The robot charges through its right flank, and this cover carries the contacts. 100 a year.

Datum is the centre of the contacts, on the outer skin, which is flat. From there the cover's space runs 401 mm forward and 149 mm rearward, from 50 mm below to 50 mm above. Neighbouring covers need a fine seam.

The contacts come as a block, 66 long and 56 high. They stand 9.9 mm proud of its back and must not project beyond the skin. Four M3 screws hold the block at ±26 along and ±8 up. Two terminals with 11 mm flanges leave its back 18 mm above and below centre. Up to 25 mm is free behind the skin, except at the top: there a 3 mm plate runs the cover's whole length, its underside 44 mm above the datum and its edge 6 mm behind the outer skin.

Three support brackets, 20 mm wide, are fixed inside at 325 and 126 mm forward and 73 mm rearward. The dock's head arrives a few millimetres off and should be guided in. Its pins press lightly. The surface is wiped wet.

The contacts must stay behind the skin, so the cover needs a pocket. Its depth of 11 mm puts their faces 1 mm below the surface.

The floor is 84 x 62 mm, which takes the block with room around it. The mouth is 122 x 84 mm, so the walls slope all round. They lead the dock's head in from up to 19 mm fore and aft and 11 mm up and down, and they also release the part from its form.

That makes it a vacuum-formed part in 3 mm ABS: one open form is affordable at 100 a year, and the material shrugs off wet cleaning. The edge of the floor is rounded, so that the sheet isn't drawn thin there. The pocket ends short of the brackets on both sides, and its upper wall clears the plate's edge by 2.7 mm.

Holes are drilled after forming: four of 3.4 mm for the block and two of 14 mm, which clear the terminals' flanges. Two 4 mm holes sit by the rear seam. The panel measures 549.4 x 99.4 mm.

The part in FreeCAD (millimetres):

```python
"""Right panel. Its origin lies in the middle of the pocket's mouth."""

import math
import FreeCAD as App
import Part
from FreeCAD import Vector

WALL, SEAM = 3, 0.6  # covers, and the gap between two of them
SIDE_Y = 275  # seam between side panels and end covers
PANEL_Z = 131
BAND_Z = 231
POCKET_Y, POCKET_Z, POCKET_DEEP, POCKET_MOUTH, POCKET_FLOOR = 126, 181, 11, (122, 84, 20), (84, 62, 9)
CONTACT_PITCH = 36
CONTACT_SCREW = (26, 8)
PRY_Y, PRY_Z, PRY_D = 271, (142, 223), 4  # two small holes at the rear seam of each side panel


def four(x, y):
    return [(-x, -y), (x, -y), (-x, y), (x, y)]


CLEAR = {3: 3.4, 4: 4.5, 5: 5.5, 6: 6.6, 8: 9}
CONTACTS = [(0, s * CONTACT_PITCH / 2) for s in (-1, 1)]


def rounded_rectangle(w, h, r, z):
    """A centred wire with rounded corners, at height z."""
    x, y = w / 2 - r, h / 2 - r
    up = Vector(0, 0, 1)
    return Part.Wire([
        Part.makeCircle(r, Vector(x, y, z), up, 0, 90),
        Part.makeLine(Vector(x, y + r, z), Vector(-x, y + r, z)),
        Part.makeCircle(r, Vector(-x, y, z), up, 90, 180),
        Part.makeLine(Vector(-x - r, y, z), Vector(-x - r, -y, z)),
        Part.makeCircle(r, Vector(-x, -y, z), up, 180, 270),
        Part.makeLine(Vector(-x, -y - r, z), Vector(x, -y - r, z)),
        Part.makeCircle(r, Vector(x, -y, z), up, 270, 360),
        Part.makeLine(Vector(x + r, -y, z), Vector(x + r, y, z)),
    ])


def pocket(grow):
    """The charging pocket, as it sinks into the panel from z = 0."""
    slope = math.atan2((POCKET_MOUTH[1] - POCKET_FLOOR[1]) / 2, POCKET_DEEP)
    wider = grow * math.tan(math.pi / 4 - slope / 2)
    sections = []
    for (w, h, r), z in ((POCKET_MOUTH, 0), (POCKET_FLOOR, -POCKET_DEEP)):
        sections.append(rounded_rectangle(w + 2 * wider, h + 2 * wider, r + wider, z - grow))
    hollow = Part.makeLoft(sections, True)
    floor_edges = [e for e in hollow.Edges if e.CenterOfMass.z < -POCKET_DEEP - grow + 0.01]
    return hollow.makeFillet(3 + grow, floor_edges)


def hole(x, y, r):
    """A drill that goes through the panel and its pocket."""
    return Part.makeCylinder(r, POCKET_DEEP + WALL + 2, Vector(x, y, -POCKET_DEEP - WALL - 1))


PRY_HOLES = [(POCKET_Y - PRY_Y, z - POCKET_Z) for z in PRY_Z]

panel = Part.makeBox(
    2 * SIDE_Y - SEAM,
    BAND_Z - SEAM - PANEL_Z,
    WALL,
    Vector(POCKET_Y - SIDE_Y + SEAM / 2, PANEL_Z - POCKET_Z, -WALL),
)
panel = panel.fuse(pocket(WALL)).removeSplitter()
panel = panel.cut(pocket(0))

holes = [hole(x, y, 7) for x, y in CONTACTS]  # room for the contacts' terminals
holes += [hole(x, y, CLEAR[3] / 2) for x, y in four(*CONTACT_SCREW)]
holes += [hole(x, y, PRY_D / 2) for x, y in PRY_HOLES]
panel = panel.cut(holes)

result = panel
Part.show(result)
```
